- Job: holds the six arms of a spraying drone and encloses its electronics.
- Datum: arm axes at z = 0, centre at x = y = 0, nose toward -y.
- Arms: every 60 degrees from +x, 40 mm across flats, 45 over the turned corners, inner ends at radius 88. Two M5 bolts each, at radii 100 and 150, in 8 mm sleeves reaching from z = 20 to -24.
- A 2 mm aluminium deck lies on the arms under the same bolts.
- Arm seals need 48 mm ports.
- Canopy gasket sits at z = 27.
- Bottom cover: six M3 screws at radius 80.8, from 30 degrees, at z = -48.
- Leg sockets: M4 screws at x = ±84.8 and ±106.8, y = ±45 and ±87, at z = -33.
- Battery plug: 38 x 17 mm, rear wall, z = 14, with M3 screws at x = ±24; screws for its leads' clips at x = ±21.5, y = 109.
- Front panel: screws at x = ±17 and ±23, z = 12.5.
- Load: 95 N m bending from each arm at radius 170.
- Outdoors, wet, IP64. 3,000 a year.

Six arm roots, a sealed bay and some forty fixing points in one piece call for a moulding. PA6-GF30 gives the stiffness, and 3,000 a year pays for a tool with side cores.

A 2.5 mm web lies at mid-height inside a 3 mm wall. Ribs 2.4 mm thick at the root hang below it, so the body forms the lower chord of a girder with the deck on top. Each arm lies in a trough that is open upward and drawn with the main mould. Only the ports and the openings in the end walls need side cores.

The floor under each arm is 3 mm thick, and 4 mm at the bolts' bosses, so a 44 mm sleeve ends flush with the washer's seat and takes the bolt's preload. The sleeve seats are reamed to 7.95 mm for a press fit. A hexagonal well in the middle reaches down to the bottom cover. The room's corners have R1.5. Glass-filled nylon cracks from sharp notches, so the ribs' roots have R0.6, a quarter of the rib's thickness, under the web and along the arms. The model draws each arc as two flats, within about 0.1 mm. It leaves the other corners sharp: the short ones beside the arm bolts and the ports, those round the other bosses, those where ribs cross or meet a wall, and the long ones where the troughs and the well meet the web. A note on the mould's drawing gives these R0.6 too, and they are a weak spot to watch in load tests.

CAD program (CadQuery, mm):

```python
"""Body. The seats of the arms' sleeves are reamed."""

import math
import cadquery as cq

ARMS = 6
ARM_ANGLES = [360 / ARMS * k for k in range(ARMS)]
ARM_Z = 505
DRAFT = 0.6
SLOPE = math.tan(math.radians(DRAFT))
LEAD_IN = 0.5
CLEARANCE = {2.2: 2.5, 2.9: 3.2, 3: 3.4, 4: 4.5, 5: 5.3}
PILOT = {2.2: 1.7, 2.9: 2.3, 3: 2.5, 4.2: 3.4}
INSERT_LENGTH = {3: 6, 4: 8}
BODY_R = 170
BODY_QUARTER = [(48, 168.5), (116, 129.3), (138, 64), (BODY_R, 32)]
BODY_TOP, BODY_SKIRT, BODY_BOTTOM, LEG_SEAT = 27, -27, -48, -33
SKIRT_RISE, SKIRT_STEP, SKIRT_STEP_AT, KEEL_APEX = -23, -31, (0.1, 0.3, 0.8), -128
CHIN_TOP, CHIN_Y = -12, 157
BODY_WALL, WEB, RIB, RIB_ROOT, BODY_FILLET = 3, 2.5, 2.4, 0.6, 1.5  # the radius at a rib's root is a quarter of its thickness
WELL, WELL_WALL, WELL_TOP, WELL_WAIST = 70, 3, 4, -21
ARM_BOLTS = (100, 150)
ARM_NUT_WELL = 15.6
ARM_SLEEVE_D = 8
ARM_SLEEVE_LENGTH = 44
ARM_SLEEVE_TIGHT = 0.05
ARM_RIB_Y, TOE_RIB_Y, CHIN_RIB_X, LEG_RIB_ANGLE = 20, 7, (0, 16.5, 33, 49.5), 20
BOSS_D, ARM_BOSS_D = 9, 20.6
SOCKET_WALL, TROUGH_PLAY, CORNER_PLAY, CABLE_STEP = 3, 0.35, 0.6, 0.7  # the arm is extruded to 0.3 across its flats
PORT_D, PORT_FROM, PORT_LEAN, PORT_LAP = 48, 162, 1.5, 0.15  # behind its cored port, each socket is a trough that the deck shuts
WELL_BOSS_D, LEG_BOSS_D = 9.6, 11
INSERT_FLOORS = {"cover": -11, "leg": -4}
PANEL_Z = 12.5
PANEL_SCREW_X = (-23, -17, 17, 23)
PANEL_PAD_W, PANEL_PAD_DEPTH, PANEL_PAD_TOP, PANEL_PILOT_DEPTH = 4, 10, 16.5, 7.5
LEAD_X = 7.5
LEAD_CLIP_Y, LEAD_CLIP_Z, LEAD_CLIP_BOSS, LEAD_CLIP_PILOT = 109, 3.5, 10.5, 8
P_CLIP_SCREW = 14
PLUG_W = 38
PLUG_H = 17
PLUG_CORNER = 4
PLUG_PLAY = 0.2
PLUG_Z = 14
PLUG_SCREW_X = 24
ARM_FLATS = 40
ARM_DIAGONAL = 45
ARM_START = 88
DECK_Z = ARM_FLATS / 2
ARM_NUT_SEAT = ARM_SLEEVE_LENGTH - DECK_Z  # flush with the sleeve's end, so that the bolt clamps deck, sleeve and washer metal to metal
LEG_LEAN = 20
LEG_Y = 66
TRACK = 542
FOAM_D = 42
SKID_Z = FOAM_D / 2
LEG_RUN = (ARM_Z + LEG_SEAT - SKID_Z) / math.cos(math.radians(LEG_LEAN))
LEG_TOP_X = TRACK / 2 - LEG_RUN * math.sin(math.radians(LEG_LEAN))
FOOT_W = 56
FOOT_SCREW_X, FOOT_SCREW_Y = (-22, 0), 21
FOOT_SCREWS = [(x, y) for x in FOOT_SCREW_X for y in (-FOOT_SCREW_Y, FOOT_SCREW_Y)]

XY, YZ = cq.Plane.XY(), cq.Plane.YZ()


def tan(degrees):
    return math.tan(math.radians(degrees))


def polar(radius, degrees):
    return radius * math.cos(math.radians(degrees)), radius * math.sin(math.radians(degrees))


def left(v):
    """A vector in the XY plane, turned by a quarter."""
    return cq.Vector(-v.y, v.x)


def turn_z(shape, angle):
    return shape.moved(cq.Location((0, 0, 0), (0, 0, 1), angle))


def group(shapes):
    return cq.Workplane().add(list(shapes))


def inset(points, by):
    """A counter-clockwise polygon with each side moved inward."""
    moved = []
    for a, b, c in zip(points[-1:] + points[:-1], points, points[1:] + points[:1]):
        m, n = (cq.Vector(p[1] - q[1], q[0] - p[0]).normalized() for p, q in ((a, b), (b, c)))
        corner = cq.Vector(*b) + (m + n) * (by / (1 + m.dot(n)))
        moved.append((corner.x, corner.y))
    return moved


def hexagon(apothem):
    return [polar(apothem / math.cos(math.radians(30)), 30 + angle) for angle in ARM_ANGLES]


def oblong(x0, x1, y0, y1):
    return [(x0, y0), (x1, y0), (x1, y1), (x0, y1)]


def polyhedron(polygons):
    faces = [cq.Face.makeFromWires(cq.Wire.makePolygon(list(corners), close=True)) for corners in polygons]
    return cq.Solid.makeSolid(cq.Shell.makeShell(faces))


def frustum(points, z0, z1, lean=DRAFT, level=None, plane=XY):
    """A polygon drawn from z0 to z1. It has its size at level (z0 if left out) and narrows toward z1."""
    level, way = z0 if level is None else level, math.copysign(1, z1 - z0)
    foot, head = ([plane.toWorldCoords((*p, z)) for p in inset(points, (z - level) * way * tan(lean))] for z in (z0, z1))
    flanks = [[foot[k - 1], foot[k], head[k], head[k - 1]] for k in range(len(points))]
    return polyhedron([foot[::-1], head, *flanks])


def peg(d, z0, z1, at=(0, 0), lean=DRAFT, plane=XY):
    """A boss or core pin from z0, where it is d across, to z1."""
    foot = cq.Plane(plane.toWorldCoords((*at, z0)), plane.xDir, plane.zDir * math.copysign(1, z1 - z0))
    length = abs(z1 - z0)
    if not lean:
        pin = cq.Solid.makeCylinder(d / 2, length)
    else:
        pin = cq.Solid.makeCone(d / 2, d / 2 - length * tan(lean), length)
    return pin.moved(cq.Location(foot))


def rib(a, b, z0, z1, root=RIB):
    """A drafted wall from a to b, root thick at z0."""
    a, b = cq.Vector(a), cq.Vector(b)
    side = left((b - a).normalized()) * (root / 2)
    return frustum([(p.x, p.y) for p in (a - side, b - side, b + side, a + side)], z0, z1, 0.5)


def rib_root(a, b, way, floor=WEB / 2, turn=math.inf):
    """The radius on one side of a rib's root, in two flats. The face that the rib hangs from lies floor under the arm's axis, and its corners are turned to the radius turn."""
    a, b = cq.Vector(a), cq.Vector(b)
    along = (b - a).normalized()
    side = left(along)
    y = a.dot(side) + way * (RIB / 2 - floor * tan(0.5) + RIB_ROOT)
    flat, turned = floor + RIB_ROOT, math.sqrt((turn + RIB_ROOT) ** 2 - y ** 2)
    centre, flank = cq.Vector(y, -min(flat, turned)), cq.Vector(-way, 0)
    up = cq.Vector(0, 1) if flat < turned else cq.Vector(-y, turned).normalized()
    corner = (flank + up).normalized()
    section = [centre + p * RIB_ROOT for p in (flank * 2 - corner, corner * 4, up * 2 - corner, corner)]  # its ends are sunk into rib and face
    return frustum([(p.x, p.y) for p in section], 0, (b - a).Length, 0, plane=cq.Plane(along * a.dot(along), side, along))


def block(x0, x1, y0, y1, z0, z1):
    return cq.Solid.makeBox(abs(x1 - x0), abs(y1 - y0), abs(z1 - z0), cq.Vector(min(x0, x1), min(y0, y1), min(z0, z1)))


def arm_bar(x0, x1, grow, lean=0, sides=0, corners=None):
    """The inner arm's section, grown all round, along x. lean narrows it toward x1; sides drafts its two upright flats."""
    half, edge = ARM_FLATS / 2 + grow, (ARM_FLATS / 2 + grow) * (1 - tan(sides))
    square = [(-edge, -half), (edge, -half), (half, 0), (edge, half), (-edge, half), (-half, 0)] if sides else oblong(-half, half, -half, half)
    barrel = peg(ARM_DIAGONAL + 2 * (grow if corners is None else corners), x0, x1, lean=lean, plane=YZ)
    return cq.Workplane(obj=frustum(square, x0, x1, lean, plane=YZ)).intersect(barrel).solids().val()


BODY_HALF = [(x, -y) for x, y in BODY_QUARTER] + BODY_QUARTER[::-1]
BODY_OUTLINE = BODY_HALF + [(-x, y) for x, y in BODY_HALF[::-1]]
BODY_INSIDE = inset(BODY_OUTLINE, BODY_WALL + BODY_TOP * SLOPE)
BODY_FRONT, BODY_INSIDE_R = BODY_QUARTER[0][1], BODY_R - BODY_WALL - BODY_TOP * SLOPE
WELL_BOSSES = hexagon(WELL)
LEAD_CLIP_SCREWS = [(side * (LEAD_X + P_CLIP_SCREW), LEAD_CLIP_Y) for side in (-1, 1)]
PLUG_SEAT = BODY_INSIDE[len(BODY_HALF) - 1][1] + (PLUG_Z - WEB / 2) * SLOPE


def insert_hole(size, mouth, floor, at):
    """The seat of a heat-set insert, and the core hole that runs on behind it."""
    seat = mouth + math.copysign(INSERT_LENGTH[size] + 0.5, floor - mouth)
    return [peg(size + 1, mouth, seat, at, 0), peg(size + 0.6, seat, floor, at, 0.5)]


def arm_trough_core():
    """The trough that an arm lies in, open upward, and the cable way on into the well."""
    half = ARM_FLATS / 2 - CABLE_STEP
    way = (
        cq.Workplane(obj=arm_bar(WELL - WELL_WALL, ARM_START, -CABLE_STEP, sides=DRAFT))
        .union(frustum(oblong(WELL - WELL_WALL, WELL + WELL_WALL, -half, half), 0, BODY_TOP + 1, -DRAFT))
    )
    seat = (
        cq.Workplane(obj=arm_bar(ARM_START, BODY_R, TROUGH_PLAY, sides=DRAFT, corners=CORNER_PLAY))
        .translate((0, 0, TROUGH_PLAY))
        .union(peg(PORT_D + 1, PORT_FROM, BODY_R, lean=0, plane=YZ))
    )
    return seat.union(way).intersect(frustum(BODY_INSIDE, BODY_TOP + 1, BODY_BOTTOM, level=WEB / 2)).val()


def body_keel():
    """A pyramid that stands on its apex, and has the wall's lower edge in its flanks."""
    chin, port, waist, side = (cq.Vector(*corner, BODY_SKIRT) for corner in BODY_QUARTER)

    def along(share, z):
        p = waist + (side - waist) * share
        return cq.Vector(p.x, p.y, z)

    quarter = [chin, port, along(0, SKIRT_RISE), *map(along, SKIRT_STEP_AT, (SKIRT_RISE, SKIRT_STEP, SKIRT_STEP)), side]
    half = [cq.Vector(p.x, -p.y, p.z) for p in quarter] + quarter[::-1]
    apex = cq.Vector(0, 0, KEEL_APEX)
    rim = [apex + (p - apex) * ((2 * BODY_TOP - KEEL_APEX) / (p.z - KEEL_APEX)) for p in half + [cq.Vector(-p.x, p.y, p.z) for p in half[::-1]]]
    return polyhedron([rim, *[(apex, rim[k], rim[k - 1]) for k in range(len(rim))]])


def body_quarter():
    """The quarter of the body toward +x and +y, with half of the trough for arm 1 and all of that for arm 2."""
    corner, sockets = block(0, BODY_R + 5, 0, BODY_R + 5, BODY_BOTTOM - 5, BODY_TOP + 5), ARM_ANGLES[:2]

    def at_each_socket(shapes):
        return [turn_z(shape, angle) for angle in sockets for shape in shapes]

    def beside_arm(r, side):
        return cq.Vector(*polar(r, sockets[1])) + cq.Vector(*polar(side * ARM_RIB_Y, sockets[1] + 90))

    leg_bosses, well_bosses = [(LEG_TOP_X + x, LEG_Y + y) for x, y in FOOT_SCREWS], WELL_BOSSES[:2]
    inner, outer = (beside_arm(r, 1) for r in ARM_BOLTS)
    chin_ribs = [((-1, p.y), p) for p in (inner, outer)] + [((x, inner.y if x < inner.x - RIB else outer.y), (x, CHIN_Y - LEAD_IN)) for x in CHIN_RIB_X]
    chin_ties = [((x, CHIN_Y - RIB), (x, BODY_R)) for x in CHIN_RIB_X]
    chin = [(BODY_R + 2, CHIN_TOP), (BODY_FRONT, CHIN_TOP), (CHIN_Y, BODY_SKIRT), (CHIN_Y - LEAD_IN / 2, BODY_BOTTOM), (BODY_R + 2, BODY_BOTTOM)]
    near, far, near_out, far_out = leg_bosses
    leg_ribs = [
        ((near[0], ARM_RIB_Y), far),
        ((near_out[0], ARM_RIB_Y), far_out),
        (near, near_out),
        (far, far_out),
        (well_bosses[0], near),
        (near_out, BODY_QUARTER[2]),
        (far, beside_arm(cq.Vector(*far).dot(cq.Vector(*polar(1, sockets[1]))), -1)),
        (far_out, cq.Vector(*far_out) + cq.Vector(*polar(FOOT_W, LEG_RIB_ANGLE))),
    ]
    tub = (
        cq.Workplane(obj=arm_bar(ARM_START - SOCKET_WALL, BODY_R - BODY_WALL / 2, SOCKET_WALL, sides=DRAFT))
        .union(arm_bar(WELL, ARM_START, SOCKET_WALL - CABLE_STEP, sides=DRAFT))
        .union(peg(PORT_D + 2 * SOCKET_WALL, PORT_FROM - SOCKET_WALL, BODY_R - BODY_WALL / 2, lean=0, plane=YZ))
        .intersect(block(0, BODY_R, -BODY_R, BODY_R, BODY_BOTTOM, 0))
        .val()
    )
    envelope = (
        cq.Workplane(obj=frustum(BODY_OUTLINE, BODY_TOP, BODY_BOTTOM))
        .intersect(body_keel())
        .cut(frustum(chin, -BODY_R, BODY_R, 0, plane=YZ))
        .intersect(corner)
    )
    upper_room = cq.Workplane(obj=frustum(BODY_INSIDE, WEB / 2, BODY_TOP + BODY_WALL, -DRAFT)).edges().fillet(BODY_FILLET)
    lower_room = cq.Workplane(obj=frustum(BODY_INSIDE, -WEB / 2, BODY_BOTTOM - BODY_WALL, -0.5)).edges().fillet(BODY_FILLET)

    # Wall, web and the tubs under the troughs
    quarter = envelope.cut(upper_room).cut(lower_room).union(group(at_each_socket([tub])))

    # Ribs and bosses, cut off by the wall and the bevels
    arm_ribs = (
        [rib((WELL, y), (BODY_R + 2, y), 0, BODY_BOTTOM) for y in (-ARM_RIB_Y, 0, ARM_RIB_Y)]
        + [rib((ARM_BOLTS[1], y), (BODY_R + 2, y), 0, BODY_BOTTOM) for y in (-TOE_RIB_Y, TOE_RIB_Y)]
        + [rib((r, -ARM_RIB_Y), (r, ARM_RIB_Y), 0, BODY_BOTTOM) for r in ARM_BOLTS]
        + [peg(ARM_BOSS_D, 0, BODY_BOTTOM, (r, 0)) for r in ARM_BOLTS]
    )
    quarter = quarter.union(group(
        at_each_socket(arm_ribs)
        + [rib(a, b, 0, z) for ribs, z in ((chin_ribs, BODY_BOTTOM), (chin_ties, CHIN_TOP), (leg_ribs, LEG_SEAT)) for a, b in ribs]
        + [peg(LEG_BOSS_D, 0, LEG_SEAT, at) for at in leg_bosses]
    ))

    # The radius at the ribs' roots, under the web and under the troughs. The outer flanks of the ribs beside an arm meet its trough at a blunt angle, and need none.
    trough_roots = [
        rib_root((x0, y), (x1, y), way, ARM_FLATS / 2 + grow, ARM_DIAGONAL / 2 + grow)
        for x0, x1, grow in ((WELL, ARM_START, SOCKET_WALL - CABLE_STEP), (ARM_START - SOCKET_WALL, PORT_FROM, SOCKET_WALL))
        for y, way in ((-ARM_RIB_Y, 1), (0, -1), (0, 1), (ARM_RIB_Y, -1))
    ]
    quarter = quarter.union(group(
        [rib_root(a, b, way) for a, b in chin_ribs + chin_ties + leg_ribs for way in (-1, 1)]
        + at_each_socket(trough_roots)
    )).intersect(envelope)

    # The well. Its outside is drafted from the web, its inside from under the cable ways.
    inside = frustum(hexagon(WELL), BODY_BOTTOM, WELL_TOP, 0)
    well_halves = [
        half
        for at in well_bosses
        for z in (WELL_TOP, BODY_BOTTOM)
        for half in (peg(WELL_BOSS_D, 0, z, at).cut(inside), peg(WELL_BOSS_D, WELL_WAIST, z, at).intersect(inside))
    ]
    quarter = (
        quarter
        .union(group(frustum(hexagon(WELL + WELL_WALL / 2), 0, z, 0.5) for z in (WELL_TOP, BODY_BOTTOM)))
        .cut(group(frustum(hexagon(WELL - WELL_WALL / 2), WELL_WAIST, z, -0.5) for z in (WELL_TOP + 1, BODY_BOTTOM - 1)))
        .union(group(well_halves))
    )

    # Troughs with the cored holes for the sleeves and the wells for washer, nut and socket spanner, and the holes for the inserts
    bolt_cores = [
        peg(d, -ARM_NUT_SEAT, z, (r, 0), -DRAFT)
        for r in ARM_BOLTS
        for d, z in ((ARM_SLEEVE_D - LEAD_IN, 0), (ARM_NUT_WELL, BODY_BOTTOM - 1))
    ]
    cores = at_each_socket([arm_trough_core(), *bolt_cores])
    for at in well_bosses:
        cores += insert_hole(3, BODY_BOTTOM, INSERT_FLOORS["cover"], at)
        cores.append(peg(WELL_BOSS_D - 2 * RIB, WELL_TOP, INSERT_FLOORS["cover"] + WEB, at))
    for at in leg_bosses:
        cores += insert_hole(4, LEG_SEAT, INSERT_FLOORS["leg"], at)
    return quarter.cut(group(cores)).intersect(corner)


def plug_window(out):
    """The window for the battery plug in the rear wall, and its way out."""
    return (
        cq.Workplane("XZ", origin=(0, PLUG_SEAT - 1, PLUG_Z))
        .rect(PLUG_W + 2 * PLUG_PLAY, PLUG_H + 2 * PLUG_PLAY)
        .extrude(-(out + 1))
        .edges("|Y")
        .fillet(PLUG_CORNER + PLUG_PLAY)
    )


def port_core(angle):
    """The port of one arm. A side core along the nearest of the body's axes forms it, so one side of a slanted port flares under the seal's flange."""
    tip, length = cq.Plane((BODY_INSIDE_R - PORT_LAP, 0, 0), (0, 1, 0), (1, 0, -SLOPE)), BODY_WALL + 2 * PORT_LAP
    flare, mouth = length * tan(round(angle / 90) * 90 - angle) / 2, PORT_D / 2 + length * tan(PORT_LEAN)
    if not flare:
        return turn_z(peg(PORT_D, 0, length, lean=-PORT_LEAN, plane=tip), angle)
    core = (
        cq.Workplane(tip)
        .circle(PORT_D / 2)
        .workplane(offset=length)
        .center(flare, 0)
        .ellipse(mouth + abs(flare), mouth + abs(flare) / 3)
        .loft(ruled=True)
    )
    return turn_z(core.val(), angle)


def wall_pins():
    """The pilot holes of the front panel's screws, and the holes for the plug's screws."""
    front, rear = cq.Plane.XZ(origin=(0, -BODY_FRONT, 0)), cq.Plane.XZ(origin=(0, BODY_FRONT, 0))
    return ([peg(PILOT[2.2], 1, -PANEL_PILOT_DEPTH, (x, PANEL_Z), 0, front) for x in PANEL_SCREW_X]
            + [peg(CLEARANCE[3], -1, BODY_WALL + LEAD_IN, (x, PLUG_Z), 0, rear) for x in (-PLUG_SCREW_X, PLUG_SCREW_X)])


def body_blank():
    """The body as moulded."""
    pads = [
        frustum(oblong(x - PANEL_PAD_W / 2, x + PANEL_PAD_W / 2, BODY_WALL / 2 - BODY_FRONT, PANEL_PAD_DEPTH - BODY_FRONT), 0, PANEL_PAD_TOP)
        for x in PANEL_SCREW_X
    ]
    # A saddle for the battery leads' clips, with a blind boss at each end
    saddle = [
        rib(*LEAD_CLIP_SCREWS, 0, LEAD_CLIP_Z),
        *[peg(BOSS_D, 0, z, at) for at in LEAD_CLIP_SCREWS for z in (LEAD_CLIP_Z, LEAD_CLIP_Z - LEAD_CLIP_BOSS)],
    ]
    clip_pilots = [peg(PILOT[4.2], LEAD_CLIP_Z, LEAD_CLIP_Z - LEAD_CLIP_PILOT, at) for at in LEAD_CLIP_SCREWS]
    # What the side cores form
    side_cores = [plug_window(2 * BODY_WALL).val(), *map(port_core, ARM_ANGLES), *wall_pins()]
    return (
        body_quarter()
        .mirror("YZ", union=True)
        .mirror("XZ", union=True)
        .union(group(pads))
        .union(group(saddle))
        .cut(group(clip_pilots))
        .cut(group(side_cores))
    )


sleeve_seats = [peg(ARM_SLEEVE_D - ARM_SLEEVE_TIGHT, -ARM_NUT_SEAT, 0, polar(r, angle), 0) for r in ARM_BOLTS for angle in ARM_ANGLES]

result = body_blank().cut(group(sleeve_seats))
```
